Where the lead leaves a model servo, a pull of 15 N on the wires must go into the case wall and not into the solder joints. Origin: under the wall's outer face, at the level of the servo's underside; y points outward, z up.

- Lead: three wires side by side, each 1.2 mm across, 1.25 apart, centred at z 3.9.
- Wall: 1.0 to 1.06 mm thick, with a notch open at the bottom: 5.6 wide at its top (z 5.2), sides spreading by 1°, top corners R0.8.
- A flat cover closes the notch at z 2.
- Outside the wall, stay below z 6 and within 4 mm of it, since the servo is tilted into a tight tray.
- The wires are bent by hand at the exit.
- It arrives on the lead and slides into the notch from below.
- 60,000 a year.

A separate grommet would let the wires slip through, so I mould this one in TPU directly onto the lead, where it grips the insulation.

The neck is 0.1 mm larger than the notch at the sides and top, and fills it without rattling. Its groove is 1.1 mm wide for a wall of up to 1.06.

A flange 1 mm thick stands on each side of the wall. The inner one takes the pull, so it overlaps the notch by 0.8 mm at the sides and top: 15 N on about 10 mm² is 1.5 MPa. The outer one rises only 0.3 mm above the notch, to z 5.5, to keep clear of the tray.

A tapered nose runs 2 mm further out and spreads the bend of the wires. The underside is flat at z 2, where the cover closes it.

CAD program (build123d, mm):

```python
"""Grommet."""

import math
from build123d import *

DRAFT = 0.5
COVER_H = 2
WIRE_D, WIRE_PITCH = 1.2, 1.25
LEAD_Z = 3.9
NOTCH_W, NOTCH_TOP_Z, FLANGE_T, FLANGE_OUT, NOSE_L, NOSE_H = 5.6, 5.2, 1, 0.8, 2, 3  # low, so that the case tilts into the standard 41 x 20.5 tray
GROOVE_W = 1.1
NECK_SQUEEZE, OUTER_FLANGE_UP = 0.1, 0.3


def lean(height, angle=DRAFT):
    """How far a face at that angle moves sideways over a height."""
    return height * math.tan(math.radians(angle))


def notch_outline(wider=0, higher=0):
    """The grommet's notch in the end wall, seen along the case."""
    half = NOTCH_W / 2 + wider
    foot = half + lean(NOTCH_TOP_Z - COVER_H, 1)
    with BuildSketch(mode=Mode.PRIVATE) as notch:
        Polygon((-foot, COVER_H), (foot, COVER_H), (half, NOTCH_TOP_Z + higher), (-half, NOTCH_TOP_Z + higher), align=None)
        fillet(notch.vertices().group_by(Axis.Y)[-1], 0.8 + higher)
    return notch.sketch


def lead_section():
    """The three-wire ribbon, seen along the case."""
    with BuildSketch(mode=Mode.PRIVATE) as ribbon:
        with Locations((0, LEAD_Z)):
            SlotCenterToCenter(2 * WIRE_PITCH, WIRE_D)
    return ribbon.sketch


with BuildPart() as grommet:
    with BuildSketch(Plane.XZ):
        add(notch_outline(NECK_SQUEEZE, NECK_SQUEEZE))
    extrude(amount=GROOVE_W)
    for face, higher in ((Plane.XZ.offset(-FLANGE_T), OUTER_FLANGE_UP), (Plane.XZ.offset(GROOVE_W), FLANGE_OUT)):
        with BuildSketch(face):
            add(notch_outline(FLANGE_OUT, higher))
        extrude(amount=FLANGE_T)
    with BuildSketch(Plane.XZ.offset(-FLANGE_T)):
        with Locations((0, LEAD_Z)):
            SlotCenterToCenter(2 * WIRE_PITCH, NOSE_H)
    extrude(amount=-NOSE_L, taper=2)
    with BuildSketch(Plane.XZ):
        add(lead_section())
    extrude(amount=FLANGE_T + NOSE_L, both=True, mode=Mode.SUBTRACT)

result = grommet.part
```
